- Pushes a motor's mounting plate back to tighten a toothed belt, then stays put. Two work side by side; 2400 are needed a year.
- One M5 screw clamps it down on a machined seat.
- The plate is 3 thick and lies on the same level. Its straight edge is 9 from the screw's centre in mid-position, and must be moved 2.5 either way.
- Force: 240 N from the edge.
- The fitter works from above with two 3 mm hex keys.
- Room: a wall stands 10 outboard of the screw; inboard there is 19.

An eccentric disc gives a fine, smooth push from a simple turn. Mine is 18.5 in diameter with its 5.5 mm screw hole 2.5 off centre. A disc of 18 mm would move the edge from 6.5 to 11.5 mm from the screw if the hole fitted closely. But the hole has 0.25 mm of play round an M5 screw, and the belt's pull takes it up: the edge would really move from 6.25 to 11.25 mm, which is 0.25 mm short at the tight end. The extra 0.5 mm in diameter makes up for that, and under load gives the 6.5 to 11.5 mm asked for. At either end of its turn the disc reaches 9.25 mm outboard, still clear of the wall. The high side is swung round on the inboard side, since the wall outboard is too close for it.

It is cut by laser from 3 mm sheet, as thick as the plate it pushes, so the two meet over their full edge. Stainless 304 stands the pressure of a round edge on a straight one, and needs no coating that would rub off there.

A hexagonal hole, 3.2 across flats, lies on the high side and takes the second key. At least 2.6 mm of metal is left between it and the screw hole. Tumbling takes off the burrs, so the disc turns freely until the screw clamps it.

CAD program (CadQuery, mm):

```python
"""Tension cam. It turns about its screw at the origin, and is drawn at half its throw."""

import math
import cadquery as cq

SHEET = 3
MOTOR_SLOT = 5
CAM_D, CAM_THROW, CAM_KEY = 18.5, MOTOR_SLOT / 2, 3.2  # two eccentrics, turned by 3 mm keys, push the motor plate squarely back until the belt is taut; 0.5 of the diameter makes up for the play round the screw
CLEAR = {3: 3.4, 4: 4.5, 5: 5.5, 6: 6.6, 8: 9}

key_x = CAM_THROW + CAM_D / 2 - 1.4 * CAM_KEY
key_r = CAM_KEY / 2 / math.cos(math.radians(30))  # to a corner
key_corners = [
    (key_x + key_r * math.cos(math.radians(a)), key_r * math.sin(math.radians(a)))
    for a in range(30, 390, 60)
]

cam = (
    cq.Workplane("XY")
    .moveTo(CAM_THROW, 0)
    .circle(CAM_D / 2)
    .moveTo(0, 0)
    .circle(CLEAR[5] / 2)
    .polyline(key_corners)
    .close()
    .extrude(SHEET)
)

result = cam
```
